Design the housing for a mower's two forward cameras. It stands in a drained tray on the roof, and must keep hose water out.

Datum: tray floor, midway between the rear screws; x forward.
- Tray: x from -18 to +46, 119 mm wide; its front wall is only 9 mm high. 3.5 x 13 mm screws come up through its 2.6 mm floor at (0, ±20) and (16, ±20). A slot, 54 x 18 mm, centred at x = 14, passes the lead.
- A hood covers the top. Its four screw posts end 42.7 mm up, at (-8, ±44) and (26, ±50), for 2.9 mm screws driven from below. A 2 mm foam sheet is pressed between hood and housing to 1.3 mm; the hood's land is 44 mm up.
- In front, a separate lens frame, 92 mm wide at its foot and 94 mm at its top, is glued in, from 10.5 mm up to the top.
- The 3.6 mm lead has a grommet for a 10 mm hole in a 3 mm wall. A 10 mm vent membrane is stuck inside.

Sunlight; 30,000 a year.

An open cup with one flat rim is the simplest thing to seal: a single foam sheet covers rim and screw columns. The rim stands 42.7 mm up, which leaves the foam its 1.3 mm.

It is moulded in ASA for the sun, with 2.2 mm walls. The cup widens upward, and its front leans forward by about 16 mm, so it fits the tray at its foot, gives the cameras depth above, and leaves the mould.

Four hollow columns, 10.4 mm across, rise to the rim at the hood's screws. The screwdriver enters them from below, so the hood's top needs no holes, and the columns stay outside the sealed room. Four short blind bosses take the tray's screws without opening the sealed room.

The floor is thickened to 3 mm round the lead's hole, to suit the grommet. A 3 mm vent hole beside it lies over the tray's slot, away from direct spray.

The front notch is open at the top, so that the mould's core can form it without a slide.

The model, in CadQuery:

```python
"""Pod body. The origin is on the ground under the mower's drive axle; the brief's datum lies at (56, 0, 183)."""

import math
import cadquery as cq

WALL = 3.0
DRAFT, RIB_DRAFT = 1.0, 0.6
SCREW = 3.5
BOSS = 8.2
GRIP = 12.5
SMALL_HOLE = 3.2
SIDES = (1, -1)  # left, right
POD = [(116, 0, 240), (108.5, 60, 14), (38, 60, 5)]
POD_FOOT = [(100, 0, 240), (92.5, 59, 14), (39, 59, 5)]
POD_FLOOR_Z = 183
POD_RIM_Z = 225.7
POD_BRIM_Z = 227
POD_WALL = 2.2
POD_SCREWS, HOOD_SCREWS, HOOD_SEAT_Z, POD_CABLE, POD_VENT = [(56, 20), (72, 20)], [(48, 44), (82, 50)], 223.2, (52, 0), (70, 0)  # all are reached from below
BEZEL = [(47, POD_RIM_Z - 0.15), (46, 193.5, 7)]
POD_NOTCH = [(47.6, POD_BRIM_Z + 21), BEZEL[1]]
GROMMET_HOLE = 10
Z = cq.Vector(0, 0, 1)


def tan(degrees):
    return math.tan(math.radians(degrees))


def pairs(points):
    """Each point on the left, and its twin on the right."""
    return [(x, side * y) for x, y in points for side in SIDES]


def whole(half):
    """A symmetric plan from its left half, listed from front to rear."""
    return [*half, *((p[0], -p[1], *p[2:]) for p in reversed(half) if p[1])]


def symmetric(half):
    """An outline seen from ahead or behind, from one half."""
    return [*((-p[0], *p[1:]) for p in half), *reversed(half)]


def outline(plane, corners, inset=0.0):
    """A counterclockwise polygon of (x, y, corner radius) on a plane, set in by inset."""
    points = [cq.Vector(c[0], c[1], 0) for c in corners]
    ends = []
    for k, corner in enumerate(corners):
        before = (points[k] - points[k - 1]).normalized()
        after = (points[(k + 1) % len(points)] - points[k]).normalized()
        point = points[k] + Z.cross(before + after) * (inset / (1 + before.dot(after)))
        radius = corner[2] - inset if len(corner) > 2 else 0
        leg = radius * math.tan(before.getAngle(after) / 2)
        ends.append((point - before * leg, point + after * leg, radius))

    wire = cq.Workplane(plane).moveTo(ends[-1][1].x, ends[-1][1].y)
    for start, end, radius in ends:
        wire = wire.lineTo(start.x, start.y)
        if radius:
            wire = wire.tangentArcPoint((end.x, end.y), relative=False)
    return wire.close()


def pod_form(depth=0.0):
    """The pod's body, which leans out toward its brim."""
    foot = outline(cq.Plane((0, 0, POD_FLOOR_Z + depth)), whole(POD_FOOT), depth - 0.1 * depth)
    brim = outline(cq.Plane((0, 0, POD_RIM_Z + 0.01 * depth)), whole(POD), depth)
    return cq.Workplane(obj=cq.Solid.makeLoft([foot.val(), brim.val()], True))


def posts(points, root, tip, d, draft=RIB_DRAFT):
    """Round bosses or core pins, d across at their root."""
    return cq.Workplane("XY", origin=(0, 0, root)).pushPoints(points).circle(d / 2).extrude(tip - root, taper=draft)


def pilot(mouth, floor, screw):
    """The cored hole of a thread-forming screw, with its lead-in."""
    r = 0.4 * screw
    return (
        cq.Workplane("XZ")
        .polyline([
            (0, mouth - 1),
            (r + 0.4, mouth - 1),
            (r + 0.4, mouth),
            (r, mouth + 0.6),
            (r - (floor - mouth) * tan(RIB_DRAFT), floor),
            (0, floor),
        ])
        .close()
        .revolve(360, (0, 0), (0, 1))
    )


def from_ahead(half, x0, x1):
    """A drafted prism along the mower that widens toward the front."""
    front = cq.Plane(origin=(x1, 0, 0), xDir=(0, -1, 0), normal=(-1, 0, 0))
    return outline(front, symmetric(half), (105 - x1) * tan(DRAFT)).extrude(x1 - x0, taper=DRAFT)


floor = POD_FLOOR_Z + POD_WALL
pod = (
    pod_form()
    .cut(pod_form(POD_WALL))
    .union(posts(pairs(HOOD_SCREWS), floor, POD_RIM_Z, 10.4))
    .union(posts(pairs(POD_SCREWS), floor, POD_FLOOR_Z + GRIP + 1, BOSS))
    .union(posts([POD_CABLE], floor, POD_FLOOR_Z + WALL, 16))
    .cut(posts(pairs(HOOD_SCREWS), POD_FLOOR_Z - 1, HOOD_SEAT_Z, 7.2))
    .cut(posts(pairs(HOOD_SCREWS), HOOD_SEAT_Z, POD_BRIM_Z, SMALL_HOLE, 0))
)
screw_hole = pilot(POD_FLOOR_Z, POD_FLOOR_Z + GRIP - 1, SCREW)
for x, y in pairs(POD_SCREWS):
    pod = pod.cut(screw_hole.translate((x, y, 0)))
pod = (
    pod.cut(posts([POD_CABLE], 180, 190, GROMMET_HOLE, 0))
    .cut(posts([POD_VENT], 180, 190, 3, 0))
    .cut(from_ahead(POD_NOTCH, 88, 125))
)

result = pod
```
